Needed: the top block of an underwater tank crawler, which gives at least 7 kg of lift as high up as possible.

- Datum: the deck's top face is z 0; x right and y aft from its middle. The deck is 600 x 756.
- A 1.5 mm cover plate, 540 x 720 with a waist of 390, lies on four posts, 16 in diameter and 33.5 high, at x ±124, y ±174. Its opening for hose and plug lies within x 3 to 138 and y -128 to 30.
- The feet of a lifting rail stand on the deck from x 220 outward, both sides, for y -106 to 106.
- A motor housing, 106 in diameter, rises to z 32 at x 0, y -300.
- A 63 mm hose spigot comes up at x 52, y -30, and beside it a leaning cable plug with its clamp, out to x 130 and y -107. Hands must reach both.
- Depth to 8 m; knocks from hoses and tank edges.
- 30 a year.

Lift high up keeps the robot upright, so the whole space between deck and plate becomes rigid closed-cell foam, 33.5 thick like the posts. The posts take the clamping of the plate's screws, and the foam is only held captive.

It is milled from sheet and coated. The outline is 570 x 750 with a waist of 420, which passes the rail feet with 10 mm to spare. A 15 mm bevel runs from the outline in to the edge of the plate, so the rim has no square top edge to chip. Left square, the outline's four outer corners would be upright edges 18.5 high that a hose or tank edge can chip. They are rounded to 16, 1 more than the bevel, so that the rounding runs on up it to the top. The plate stays as it is, its corners 0.4 mm proud of the foam, and this costs next to no lift.

Holes of 16.5 slip over the posts, and one of 110 leaves 2 mm round the motor housing. Hose and plug share one window of 230 x 260, set 35 to the right. At 250 long, its front edge at y -125 would stand up to 3 mm out into the plate's opening, a square foam edge where hose and plug can knock it. At 260 the edge lies at y -130, 2 mm back from the opening; that costs less than 0.1 kg of lift.

About 9 litres of foam remain. At 100 kg/m3 they lift some 8 kg.

The part in CadQuery (millimetres):

```python
"""Lid."""

import math
import cadquery as cq

BOTH = (1, -1)


def mirrored(quarter):
    """The whole outline, from the points of its first quarter, anticlockwise."""
    half = [*quarter, *[(-x, y) for x, y in quarter[::-1]]]
    return [*half, *[(-x, -y) for x, y in half]]


CAN_HOLE_D = 110  # the drive motor reaches up through the deck into the lid
LID_QUARTER = [(210, 234), (285, 319), (285, 375)]
LID_H, LID_BEVEL = 35, 15
LID_WAIST_R = 5.5
LID_CORNER_R = LID_BEVEL + 1  # the bevel leaves 1 of it at the top
TOP_PLATE_T = 1.5
LID_T = LID_H - TOP_PLATE_T
LID_SCREWS = [(a * 124, b * 174) for a in BOTH for b in BOTH]
LID_POST_D = 16
LID_WINDOW, LID_WINDOW_X = (230, 260, 30), 35  # under the opening of the top plate, and 2 clear of it in front
TRACK_PITCH, TRACK_TEETH, TRACK_PULLEY_TEETH = 10, 150, 50
TRACK_CENTRES = (TRACK_TEETH - TRACK_PULLEY_TEETH) * TRACK_PITCH / 2
AXLE_Y = TRACK_CENTRES / 2
DRIVE_Y = -AXLE_Y
MODULE = 1.6
WHEEL_TEETH = 50
WORM_PITCH_D = 20
WHEEL_PITCH_D = WHEEL_TEETH * MODULE
WORM_OFFSET = (WORM_PITCH_D + WHEEL_PITCH_D) / 2


def lid_outline(inset=0, z=0):
    (x0, y0), (x1, y1), (x2, y2) = LID_QUARTER
    # the ends of the slanted side move along y by the tangent of half its angle to the y axis
    rise = inset * math.tan(math.atan2(x1 - x0, y1 - y0) / 2)
    quarter = [(x0 - inset, y0 + rise), (x1 - inset, y1 + rise), (x2 - inset, y2 - inset)]
    wire = cq.Wire.makePolygon([cq.Vector(x, y, 0) for x, y in mirrored(quarter)], close=True)
    waist = [v for v in wire.Vertices() if abs(v.X) < x0 + 1]
    wire = wire.fillet2D(LID_WAIST_R + inset, waist)
    corners = [v for v in wire.Vertices() if abs(v.Y) > y2 - inset - 1]
    wire = wire.fillet2D(LID_CORNER_R - inset, corners)
    return wire.moved(cq.Location(cq.Vector(0, 0, z)))


def lid_cutouts():
    width, height, radius = LID_WINDOW
    return (
        cq.Workplane("XY")
        .moveTo(LID_WINDOW_X, 0)
        .rect(width, height)
        .extrude(LID_T)
        .edges("|Z")
        .fillet(radius)
        .pushPoints(LID_SCREWS)
        .circle(LID_POST_D / 2 + 0.25)
        .extrude(LID_T)
        .moveTo(0, DRIVE_Y - WORM_OFFSET)
        .circle(CAN_HOLE_D / 2)
        .extrude(LID_T)
    )


bevel = cq.Solid.makeLoft(
    [lid_outline(z=LID_T - LID_BEVEL), lid_outline(LID_BEVEL, z=LID_T)], True
)

result = (
    cq.Workplane("XY")
    .add(lid_outline())
    .toPending()
    .extrude(LID_T - LID_BEVEL)
    .union(cq.Workplane(obj=bevel))
    .cut(lid_cutouts())
)
```
